We need the pivot on which a folding propeller blade turns. An M5 bolt runs through a top plate into the hub and must be fully tightened, yet the blade must still swing freely. Between the hub's face and the plate lie, in this order:

- a wave washer, 8.4 mm bore, which presses correctly at a height of 0.7 mm
- the blade's root, glass-filled nylon, 6 mm thick, 8.2 mm bore
- a PTFE washer, 1.6 mm thick, 8.4 mm bore

At 3,850 rpm the blade pulls outward with about 2.1 kN. The joint gets wet with farm chemicals and is not greased. Two blades on each of four rotors make 1,200 a year.

The bolt's clamping force has to bypass the blade, so the pivot is a rigid spacer between hub and plate. Its length sets everything else: 0.7 + 6 + 1.6 = 8.3 mm. At that length the wave washer is pressed to its working height, however hard the bolt is tightened.

The outside is 8 mm, which gives the blade 0.2 mm of play. It also spreads the pull: 2,100 N / (8 × 6 mm) = 44 MPa on the nylon. On the bare 5 mm bolt it would be 70 MPa.

The bore is 5.2 mm, a close fit on the bolt, and leaves a 1.4 mm wall. I turn the part from stainless 303 bar, which cuts freely and needs no coating that the blade could wear off. A 0.3 mm chamfer at the upper end helps blade and washers over it.

The model, in build123d:

```python
"""Blade bush."""

from build123d import *

ROOT_T = 6
WASHER_T = 1.6
BUSH_D = 8
BUSH_BORE = 5.2
WAVE_GAP = 0.7
BLADE_GAP = WAVE_GAP + ROOT_T + WASHER_T


def half_section(profile):
    """The sketch of a turned piece from its (diameter, z) corners."""
    with BuildSketch(Plane.XZ) as sketch:
        with BuildLine():
            Polyline([(d / 2, z) for d, z in profile], close=True)
        make_face()
    return sketch.sketch


BUSH_L = BLADE_GAP
BUSH_OUTSIDE = [(BUSH_D - 0.6, BUSH_L), (BUSH_D, BUSH_L - 0.3), (BUSH_D, 0)]
profile = BUSH_OUTSIDE + [(BUSH_BORE, 0), (BUSH_BORE, BUSH_L)]

with BuildPart() as piece:
    revolve(half_section(profile), Axis.Z)

result = piece.part
```
